The skirt of a service robot is split at its sides into a front and a back shell. On the left, this part ties both to the chassis and lets the back come off. Datum: robot's centre on the floor, x to its left, y rearward.

- Chassis plate: top face at z 35, 5 mm thick, with M4 clearance holes at (315, −95) and (288, 55), reached from below.
- Skirt: its inner face runs almost straight from x 339 at y −110, through 320 at y 0, to 306 at y 70. It leans in about 3 mm between z 35 and 66.
- The front shell ends at y 0 and stays on this part for good. The back shell has an M3 hole at (316, 26, 58), square to its skin.
- Keep clear of the wheel's opening, x under 270.
- A foot may push the skirt with 100 N.
- 100 a year.

One side has to follow a curved, leaning skirt, and only 100 are needed. Printing in PA12 gives that surface without a mould, and the nylon takes heat-set inserts.

The block is an angle: a 4 mm floor on the chassis and a 3 mm wall up the skirt to z 66. The wall stays 0.2 mm off the shell, which leaves room for adhesive. It is bonded to the front shell over about 110 × 31 mm, so 100 N means only 0.03 MPa in the joint. Behind y 0 the same wall runs on as a lip for the removable shell.

Two 12 mm bosses, 9 mm high, take M4 inserts over the chassis holes. A 10 mm boss stands square to the skin at the back shell's hole, for an M3 insert. The inner edge slants with the skirt and stays at x 280 or more, clear of the wheel's opening.

The model, in CadQuery:

```python
"""Left shell block. Bonded into the base's front and screwed to the chassis from below; the base's back is screwed to it"""

import math
from functools import cache
from itertools import pairwise
import cadquery as cq

BASE = ((8, 324, 248, 4.6, 48), (60, 321, 245, 4.6, 49), (95, 309, 235, 4.2, 53), (130, 286, 219, 3.7, 54), (180, 245, 190, 3.2, 44),
        (230, 204, 159, 2.9, 27), (280, 171, 130, 2.7, 9), (305, 162, 119, 2.6, 3), (335, 157, 112, 2.6, 0))
WALL = 3
LAP = 0.2
PLATE_Z = 30
PLATE_T = 5
DECK_TOP = PLATE_Z + PLATE_T
BLOCK_SCREWS, BLOCK_Y = ((315, -95), (288, 55)), (-110, 70)
INSERT_HOLE = {3: 4, 4: 5}  # hole diameters for M3 and M4 heat-set inserts


@cache
def blend(rows, share):
    """The row at a share of the way along a curve that passes through the given rows and never overshoots them."""
    steps = [math.dist(a[:2], b[:2]) for a, b in pairwise(rows)]
    rates = [[(v - u) / h for u, v in zip(a, b)] for (a, b), h in zip(pairwise(rows), steps)]
    slopes = [rates[0], *([2 * p * q / (p + q) if p * q > 0 else 0 for p, q in zip(a, b)] for a, b in pairwise(rates)), rates[-1]]
    s, k = share * sum(steps), 0
    while k < len(steps) - 1 and s > steps[k]:
        s, k = s - steps[k], k + 1
    t, h = s / steps[k], steps[k]
    return [(1 + 2 * t) * (1 - t) ** 2 * a + t * (1 - t) ** 2 * h * p + t * t * (3 - 2 * t) * b + t * t * (t - 1) * h * q
            for a, b, p, q in zip(rows[k], rows[k + 1], slopes[k], slopes[k + 1])]


def on_skin(rows, share, angle, side):
    """A point of the front (side -1) or back (side 1) of a skin, at an angle round from its left seam, and its outward normal."""
    def point(share, angle):
        z, wide, deep, full, spread = blend(rows, share)
        c, s = math.cos(math.radians(angle)), math.sin(math.radians(angle))
        r = (abs(c) ** full + max(s, 0) ** full) ** (-1 / full)
        lean = side * spread
        return cq.Vector((wide - lean * r * s) * r * c, side * deep * r * s, z)

    across, along = point(share, angle + 0.1) - point(share, angle - 0.1), point(share + 0.01, angle) - point(share - 0.01, angle)
    return point(share, angle), across.cross(along).normalized() * side


def share_at(rows, z):
    low, high = 0, 1
    for _ in range(30):
        middle = (low + high) / 2
        low, high = (middle, high) if blend(rows, middle)[0] < z else (low, middle)
    return low


def seat(rows, z, angle, side):
    """A place on a skin, with Z square to it."""
    point, normal = on_skin(rows, share_at(rows, z), angle, side)
    return cq.Plane(origin=point, normal=normal)


def skin(rows, depth=0):
    """The solid that lies a depth under a skin."""
    count, wires = 3 * len(rows) - 4, []
    angles = [180 * k / 28 for k in range(29)]
    for k in range(count + 1):
        halves = [[p - n * depth for p, n in (on_skin(rows, k / count, a, s) for a in angles)] for s in (-1, 1)]
        if k in (0, count):
            level = halves[0][7].z
            halves = [[cq.Vector(p.x, p.y, level) for p in points] for points in halves]
        for end in (0, -1):
            halves[0][end] = halves[1][end] = (halves[0][end] + halves[1][end]) * 0.5
        edges = [cq.Edge.makeSpline(points, parameters=list(range(29))) for points in (halves[0], halves[1][::-1])]
        wires.append(cq.Wire.assembleEdges(edges))
    return cq.Workplane(obj=cq.Solid.makeLoft(wires))


SKIRT_SEAT = seat(BASE, 58, 6, 1)

# the block, fitted to the inside of the base
outline = [(x - 8, y) for (x, _), y in zip(BLOCK_SCREWS, BLOCK_Y)] + [(400, BLOCK_Y[1]), (400, BLOCK_Y[0])]
part = (
    cq.Workplane("XY", origin=(0, 0, DECK_TOP))
    .polyline(outline).close()
    .extrude(31)
    .intersect(skin(BASE, WALL + LAP))
)

# hollow above the floor
hollow = skin(BASE, 2 * WALL + LAP).intersect(
    cq.Workplane("XY", origin=(0, 0, DECK_TOP + 4)).box(1200, 1200, 96 - DECK_TOP, centered=(True, True, False))
)
part = part.cut(hollow)

# bosses for the M4 inserts of the chassis screws
screws = cq.Workplane("XY", origin=(0, 0, DECK_TOP + 9)).pushPoints(BLOCK_SCREWS)
part = part.union(screws.circle(12 / 2).extrude(-9))
part = part.cut(screws.circle(INSERT_HOLE[4] / 2).extrude(-9))

# boss under the shell for an M3 insert
part = part.union(cq.Workplane(SKIRT_SEAT).workplane(offset=-WALL - 2 * LAP).circle(10 / 2).extrude(-7))
part = part.cut(cq.Workplane(SKIRT_SEAT).circle(INSERT_HOLE[3] / 2).extrude(-(WALL + 9)))

result = part
```
